League rules put a team colour on each shin, and the colour changes between matches. Design the marker for our robot's lower leg, two a year.

It goes over a soft shin guard that is open at the back. Measured outside, the guard is 146 mm wide; its front is 40 mm before the leg's axis, its front corners have a 40 mm radius, and its flat sides end 66 mm behind the axis. Lengths count from the knee joint toward the foot. In front the guard runs from 3 mm above the joint to 176 mm below it. Its edges slope along the sides, and at the back it runs from 55 to 194 mm. In its open back two bars and a cable move with the leg; the bars reach 80 mm behind the axis, the cable about 100 mm. Behind them there is room as far as 110 mm from the axis, except in a deep crouch, when the soft covers of thigh and shin meet behind the knee and may fold. The marker must stay on while walking, come off without tools, and not hang over the guard's edges.

The quickest thing to swap is a band of stretch fabric. I cut it flat from 0.4 mm cloth in the team's colour and close it with one seam at the back, where it shows least.

The band follows the guard in front, stands 2 mm off its flat sides to make room for tape, and bridges the open back 106 mm behind the axis, with the same 40 mm corners. That makes it about 525 mm round.

Its stretch alone can't keep the band on. The shortest way round the guard is about 470 mm, so the band is 55 mm too long to grip it, and a tighter one would be pulled in at the back onto the moving bars and the cable. So I sew a strip of loop tape, 20 x 100 mm and 1 mm thick, inside each flat side, 40 to 60 mm behind the axis and 70 to 170 mm from the joint. I ask the guard's designer to glue hook tape of the same size on the guard's two sides, at the same places. The tape holds the band and peels off by hand, and the back stays loose.

Its edges slope with the guard's, since a straight band would either hang over the guard behind the knee or leave much of the shin bare. In front it covers 10 to 168 mm from the joint, at the back 62 to 184 mm. So it stays 7 to 13 mm inside the guard's edges everywhere, and the colour still covers nearly the whole shin.

The part in FreeCAD (millimetres):

```python
"""Shin marker."""

import FreeCAD as App
import Part
from FreeCAD import Vector

LINK = 200  # between the pivots of a link
CLOTH = 0.4
LEG_PAD_T, LEG_PAD_W, LEG_PAD_R, LEG_PAD_FRONT, LEG_PAD_BACK = 3, 140, 37, -37, 103  # the guard's inside; front and back from the leg's axis
SHIN_MARKER_EDGES = ((10, 168), (62, 184))
SEAM = 0.2
TAPE_T, TAPE_W, TAPE_L = 1, 20, 100  # loop tape; the hook tape on the guard is the same size
TAPE_AT = (50, 120)  # its middle, behind the leg's axis and from the knee joint
BOTH = (1, -1)


def wrap_block(over):
    """A block round a leg with rounded corners, which lies so far over the pad's inside."""
    x = LEG_PAD_W / 2 + 2 * TAPE_T + over  # the sides leave room for both tapes
    front, back = LEG_PAD_FRONT - over, LEG_PAD_BACK + over
    block = Part.makeBox(2 * x, back - front, LINK, Vector(-x, front, 0))
    upright = [e for e in block.Edges if e.BoundBox.ZLength > LINK / 2]
    return block.makeFillet(LEG_PAD_R + over, upright)


over = LEG_PAD_T
thickness = CLOTH
edges = SHIN_MARKER_EDGES

(front_low, front_high), (back_low, back_high) = edges
start, end = LEG_PAD_FRONT + LEG_PAD_R, LEG_PAD_BACK - LEG_PAD_R

# The layer has a seam at the back
layer = wrap_block(over + thickness).cut(wrap_block(over))
layer = layer.cut(Part.makeBox(SEAM, 2 * LEG_PAD_R, LINK, Vector(-SEAM / 2, LEG_PAD_BACK, 0)))

outline = [(-LINK, front_low), (start, front_low), (end, back_low), (LINK, back_low), (LINK, back_high), (end, back_high), (start, front_high), (-LINK, front_high)]
points = [Vector(-LEG_PAD_W, y, z) for y, z in outline]
side = Part.Face(Part.makePolygon(points + points[:1]))
layer = layer.common(side.extrude(Vector(2 * LEG_PAD_W, 0, 0)))

# Loop tape, sewn inside each flat side
tapes = []
for e in BOTH:
    middle = Vector(e * (LEG_PAD_W / 2 + over + 1.5 * TAPE_T), *TAPE_AT)
    tapes.append(Part.makeBox(TAPE_T, TAPE_W, TAPE_L, middle - Vector(TAPE_T / 2, TAPE_W / 2, TAPE_L / 2)))

result = layer.multiFuse(tapes).removeSplitter()
Part.show(result)
```
